Rear half of a 660 V transformer's case; 100,000 a year, V-0. Datum: window axis, y up, z rearward from the seam; mm.

- Window: 31.3 circle, crossed slots 42 x 11.5 and 31.5 x 13.5.
- Front half: tunnel thinned to 1.1 wall for 12.3; groove 1.05 wide, 1.8 deep, centred 1.4 inside the 74 x 81 outline (sides 56, bottom 48); 6.5 sockets, 1.7 deep, round 4 mm rivets at 63.5 x 70.5.
- Coil: bore 49.6, outside 68.4, to z 16.2, then 2 of foam.
- Terminals at x ±21: seat y 43.4, 10 wide; 7 wide legs at z 7.5, ears 3.2 under the seat. 133 N sideways, 150 N down.
- A 2.8 lead reaches x 21, y 36.8.
- Cover on y 43.8: 2.5 pegs at x ±8; M3 square nut 1.4 down.
- Foot slots: 10.8 x 2.8 x 14 at x ±21.3, y -36.9.
- Bar to coil: 12 creepage.

The tunnel's joint decides this shell. A butt joint gives only the wall's thickness as creepage, so a sleeve runs 12 mm past the seam over the thinned front tunnel. With the steps at its two ends that makes about 14 mm.

V-0 PC-ABS, injection moulded along the window, suits the volume. Notches, nut pocket and foot slots all open along the draw, so the tool needs no slides. Walls are 1.8 mm and the shell is 20 deep, which leaves the foam its 2 mm.

A 0.75 mm lip enters the groove, and 6.2 mm hollow spigots enter the sockets. The terminal notches are 7.2 wide at the seam and narrow by 1 degree, so they grip the legs at z 7.5. Under the seats the top is 3.1 mm thick, and 1.4 mm ribs beside them take the push. One rib is notched for the lead. A closed box keeps the nut away from the coil.

The part in CadQuery (millimetres):

```python
"""Rear shell."""

import math

import cadquery as cq

DRAFT, BORE_DRAFT = 1, 0.5
PLAY, LEAD_IN = 0.15, 0.3  # a side, in moulded seats
WIDTH, HEIGHT, SHELL_DEPTH = 74, 81, 20
CORNER_R, EDGE_R = 4.5, 1.2
WALL, INNER_WALL = 1.8, 1.2
BAR_SLOT = (42, 11.5)  # CT window for bar 40 x 10, lying or upright
BAR_STEP = (31.5, 13.5)  # CT window for bar 30 x 10
CABLE_D, WINDOW_EDGE_R = 31.3, 0.4
TUNNEL_WALL, TONGUE_T, SLEEVE_H = 2.5, 1.1, 12  # the tunnel's halves lap: 14 mm of creepage from bar to winding
BORE_D, BORE_PITCH = 6.7, (63.5, 70.5)
BORE_FLOOR, SPIGOT_D, SPIGOT_H = 3, 6.2, 1.7
FOOT_SLOT, FOOT_X, FOOT_Y = (10.8, 2.8), 21.3, -36.9
FOOT_DEPTH = 14
FIELD_DEPTH = 0.6
S_FIELD, S_X, S_Y = (5.8, 5.8), 26, 27.2
P_FIELD, P_Y = (17.6, 9.2), -30.4
LIP_T, LIP_H, SIDE_LIP, BOTTOM_LIP = 0.75, 1.5, 56, 48
PLINTH_W, PLINTH_DEPTH, PLINTH_TOP, PLINTH_R = 58, 15.5, 43.8, 1
TERMINAL_X = 21
CEILING = PLINTH_TOP - WALL
SEAT_Y = PLINTH_TOP - 0.4  # the terminals lie low, so that a lug's sleeve passes the arch in the cover's side
WEDGE = 0.1  # a terminal's play a side at the seam; the draft turns it into 0.03 of grip at the legs
NUT_ROOF, NUT_BOX_H = 1.4, 6  # over and round the cover's nut, from the plinth's top
RIB_X, RIB_T, RIB_H, RIB_DEPTH = 14.5, 1.4, 9, 16
RIB_NOTCH_H, RIB_NOTCH_DEPTH, RIB_NOTCH_R = 6.2, 8, 3  # a lead's way to its tag; the depth counts from the seam
PEG_D = 2.5
PEG_X = 8
PLATE_T = 1.5
PLATE_W = 10
WING_L, NECK_W, PLATE_CORNER_R = 9, 7, 0.6
LEG_PITCH = 15
EAR_DROP = 3.2
M3_HOLE = 3.4
NUT_AF, NUT_H = 5.5, 1.8  # DIN 562 M3
RIVET_D = 4
SIDES = (-1, 1)


def hang(tool, top):
    """Turn a tool that stands on the seam, so that it hangs from a height."""
    return tool.rotate((0, 0, top / 2), (0, 1, top / 2), 180)


def window_prism(wall, height):
    """The window grown by a wall, standing on the seam."""
    prism = cq.Workplane().circle(CABLE_D / 2 + wall).extrude(height, taper=BORE_DRAFT)
    for x_size, y_size in (BAR_SLOT, BAR_STEP, BAR_SLOT[::-1], BAR_STEP[::-1]):
        outline = cq.Sketch().rect(x_size + 2 * wall, y_size + 2 * wall)
        if wall:
            outline = outline.vertices().fillet(wall)
        prism = prism.union(cq.Workplane().placeSketch(outline).extrude(height, taper=BORE_DRAFT))
    return prism


def shell_outside():
    """A shell before it is hollowed."""
    outline = cq.Sketch().rect(WIDTH, HEIGHT).vertices().fillet(CORNER_R)
    shell = (
        cq.Workplane()
        .placeSketch(outline)
        .extrude(SHELL_DEPTH, taper=DRAFT)
        .faces(">Z")
        .edges()
        .fillet(EDGE_R)
    )
    # Plinth
    plinth = (
        cq.Workplane()
        .moveTo(0, HEIGHT / 2)
        .rect(PLINTH_W, 2 * PLINTH_TOP - HEIGHT)
        .extrude(PLINTH_DEPTH, taper=BORE_DRAFT)
        .faces(">Z")
        .edges("|Y")
        .fillet(PLINTH_R)
    )
    shell = shell.union(plinth)
    # Window
    shell = shell.cut(hang(window_prism(0, SHELL_DEPTH + 1), SHELL_DEPTH))
    rim = shell.faces(">Z").val().innerWires()[0]
    shell = shell.newObject(rim.Edges()).fillet(WINDOW_EDGE_R)
    # Rivet bores
    bores = (
        cq.Workplane()
        .rarray(*BORE_PITCH, 2, 2)
        .circle(BORE_D / 2)
        .extrude(SHELL_DEPTH - BORE_FLOOR, taper=BORE_DRAFT)
    )
    rivet_holes = (
        cq.Workplane()
        .rarray(*BORE_PITCH, 2, 2)
        .circle(RIVET_D / 2 + PLAY)
        .extrude(2 * BORE_FLOOR, taper=BORE_DRAFT)
    )
    shell = shell.cut(hang(bores, SHELL_DEPTH)).cut(hang(rivet_holes, BORE_FLOOR))
    # Slots for the feet, which the fitter pushes in
    slots = (
        cq.Workplane()
        .pushPoints([(side * FOOT_X, FOOT_Y) for side in SIDES])
        .rect(*FOOT_SLOT)
        .extrude(FOOT_DEPTH, taper=BORE_DRAFT)
    )
    shell = shell.cut(hang(slots, SHELL_DEPTH))
    # Fields for the polarity marks
    fields = (
        cq.Workplane(origin=(0, 0, SHELL_DEPTH))
        .moveTo(0, P_Y)
        .rect(*P_FIELD)
        .pushPoints([(side * S_X, S_Y) for side in SIDES])
        .rect(*S_FIELD)
        .extrude(-FIELD_DEPTH)
    )
    return shell.cut(fields)


def tunnel(wall):
    """The window grown by a wall, on past the seam."""
    return hang(window_prism(wall, SHELL_DEPTH + SLEEVE_H), SHELL_DEPTH)


def coil_room():
    """The hollow of a shell, between its rivet bosses."""
    floor = SHELL_DEPTH - WALL
    outline = (
        cq.Sketch()
        .rect(WIDTH - 2 * WALL, HEIGHT - 2 * WALL)
        .vertices()
        .fillet(CORNER_R - WALL)
        .reset()
        .rarray(*BORE_PITCH, 2, 2)
        .circle(BORE_D / 2 + INNER_WALL, mode="s")
        .reset()
        .clean()
        .vertices(">X or <X or >Y or <Y")
        .fillet(WALL / 2)
    )
    room = (
        cq.Workplane()
        .placeSketch(outline)
        .extrude(floor, taper=DRAFT)
        .faces(">Z")
        .edges()
        .fillet(WALL / 4)
    )
    # The plinth is hollow; its top is thicker where the terminals clasp it
    side_x, clasp_x = PLINTH_W / 2 - WALL, RIB_X - RIB_T
    low_y, clasp_y = CEILING - 3 * WALL, SEAT_Y - EAR_DROP + WEDGE
    plinth_room = (
        cq.Workplane()
        .polyline(
            [
                (-side_x, low_y),
                (side_x, low_y),
                (side_x, clasp_y),
                (clasp_x, clasp_y),
                (clasp_x, CEILING),
                (-clasp_x, CEILING),
                (-clasp_x, clasp_y),
                (-side_x, clasp_y),
            ]
        )
        .close()
        .extrude(PLINTH_DEPTH - WALL, taper=DRAFT)
    )
    room = room.union(plinth_room).cut(tunnel(TUNNEL_WALL))
    # Boxes that close the foot slots
    foot_boxes = (
        cq.Workplane()
        .pushPoints([(side * FOOT_X, FOOT_Y) for side in SIDES])
        .rect(*(size + 2 * INNER_WALL for size in FOOT_SLOT))
        .extrude(FOOT_DEPTH + INNER_WALL - WALL, taper=BORE_DRAFT)
    )
    room = room.cut(hang(foot_boxes, floor))
    # Ribs carry the screwdriver's push on the terminals
    ribs = (
        cq.Workplane()
        .pushPoints([(side * RIB_X, CEILING) for side in SIDES])
        .rect(RIB_T, 2 * RIB_H)
        .extrude(RIB_DEPTH, taper=BORE_DRAFT)
    )
    room = room.cut(hang(ribs, floor))
    # The rib beside this shell's solder tag is notched, so that the case shuts clear of the lead
    notch_top = RIB_NOTCH_H - RIB_NOTCH_DEPTH * math.tan(math.radians(DRAFT))
    notch = (
        cq.Workplane("YZ", origin=(RIB_X, CEILING - RIB_H, 0))
        .polyline(
            [
                (-RIB_NOTCH_H, 0),
                (RIB_NOTCH_H, 0),
                (notch_top, RIB_NOTCH_DEPTH),
                (-notch_top, RIB_NOTCH_DEPTH),
            ]
        )
        .close()
        .extrude(RIB_T, both=True)
        .faces(">Z")
        .edges("|X")
        .fillet(RIB_NOTCH_R)
    )
    room = room.union(notch)
    # A box shuts the cover's nut and screw off from the coil
    nut_box = (
        cq.Workplane()
        .moveTo(0, PLINTH_TOP - NUT_BOX_H / 2)
        .rect(NUT_AF + 2 * WALL, NUT_BOX_H)
        .extrude(SHELL_DEPTH, taper=BORE_DRAFT)
    )
    return room.cut(hang(nut_box, floor))


def hollow_shell():
    """What both shells have inside."""
    seats = [(side * TERMINAL_X, SEAT_Y) for side in SIDES]
    shell = shell_outside().cut(coil_room())
    # Seats for the terminals' wings, and notches that wedge their necks; all have a lead-in
    wings = (
        cq.Workplane()
        .pushPoints([(x, y + PLATE_T / 2) for x, y in seats])
        .rect(PLATE_W + 2 * PLAY, PLATE_T)
        .extrude(WING_L / 2 + PLATE_CORNER_R, taper=BORE_DRAFT)
    )
    necks = (
        cq.Workplane()
        .pushPoints(seats)
        .rect(NECK_W + 2 * WEDGE, 2 * (EAR_DROP + LEAD_IN))
        .extrude((LEG_PITCH + PLATE_T) / 2 + WEDGE, taper=DRAFT)
    )
    shell = (
        shell.cut(wings)
        .cut(necks)
        .faces("<Z")
        .edges()
        .filter(
            lambda e: SEAT_Y - EAR_DROP <= e.Center().y <= SEAT_Y + WEDGE
            and abs(abs(e.Center().x) - TERMINAL_X) < PLATE_W / 2 + LEAD_IN
        )
        .chamfer(LEAD_IN)
    )
    # Pocket for the cover's nut, cored behind
    pocket_w, pocket_h = NUT_AF + 2 * PLAY, NUT_H + 2 * PLAY
    pocket_top = PLINTH_TOP - NUT_ROOF
    pocket = (
        cq.Workplane()
        .moveTo(0, pocket_top - pocket_h / 2)
        .rect(pocket_w, pocket_h)
        .extrude(NUT_AF / 2 + PLAY)
    )
    shell = (
        shell.cut(pocket)
        .faces("<Z")
        .edges(
            cq.selectors.BoxSelector(
                (-pocket_w / 2 - PLAY, pocket_top - pocket_h - PLAY, -PLAY),
                (pocket_w / 2 + PLAY, pocket_top + PLAY, PLAY),
            )
        )
        .chamfer(LEAD_IN)
    )
    core_h = NUT_BOX_H - WALL - INNER_WALL
    core = (
        cq.Workplane()
        .moveTo(0, CEILING - core_h / 2)
        .rect(M3_HOLE + 2 * PLAY, core_h)
        .extrude(PLINTH_DEPTH - WALL, taper=BORE_DRAFT)
    )
    shell = shell.cut(core)
    # Half holes for the cover's screw and pegs
    holes = (
        cq.Workplane("XZ", origin=(0, CEILING, 0))
        .circle(M3_HOLE / 2)
        .pushPoints([(side * PEG_X, 0) for side in SIDES])
        .circle(PEG_D / 2 + PLAY)
        .extrude(WALL + PLAY, both=True)
    )
    return shell.cut(holes)


def lip():
    """The inner edge of the seam along both sides and the bottom."""
    inset = WALL - LIP_T / 2
    return (
        cq.Workplane()
        .pushPoints([(side * (WIDTH / 2 - inset), 0) for side in SIDES])
        .rect(LIP_T, SIDE_LIP)
        .moveTo(0, inset - HEIGHT / 2)
        .rect(BOTTOM_LIP, LIP_T)
        .extrude(-LIP_H)
    )


below_seam = cq.Workplane().rect(WIDTH, HEIGHT).extrude(-SHELL_DEPTH)
tongue_room = window_prism(TONGUE_T + PLAY, SHELL_DEPTH + 1).translate((0, 0, -SHELL_DEPTH))
sleeve = tunnel(TUNNEL_WALL).intersect(below_seam).cut(tongue_room)
mouth = sleeve.faces("<Z").val().innerWires()[0]
sleeve = sleeve.newObject(mouth.Edges()).chamfer(LEAD_IN)

# Spigots dowel the shells and shield the rivets from the terminals
spigots = (
    cq.Workplane()
    .rarray(*BORE_PITCH, 2, 2)
    .circle(SPIGOT_D / 2)
    .circle(RIVET_D / 2 + PLAY)
    .extrude(-SPIGOT_H)
    .faces("<Z")
    .edges(cq.selectors.RadiusNthSelector(-1))
    .chamfer(LEAD_IN)
)

# The sleeve slides over the front tunnel, and guides the shells before the terminals enter
result = hollow_shell().union(lip()).union(spigots).union(sleeve)
```
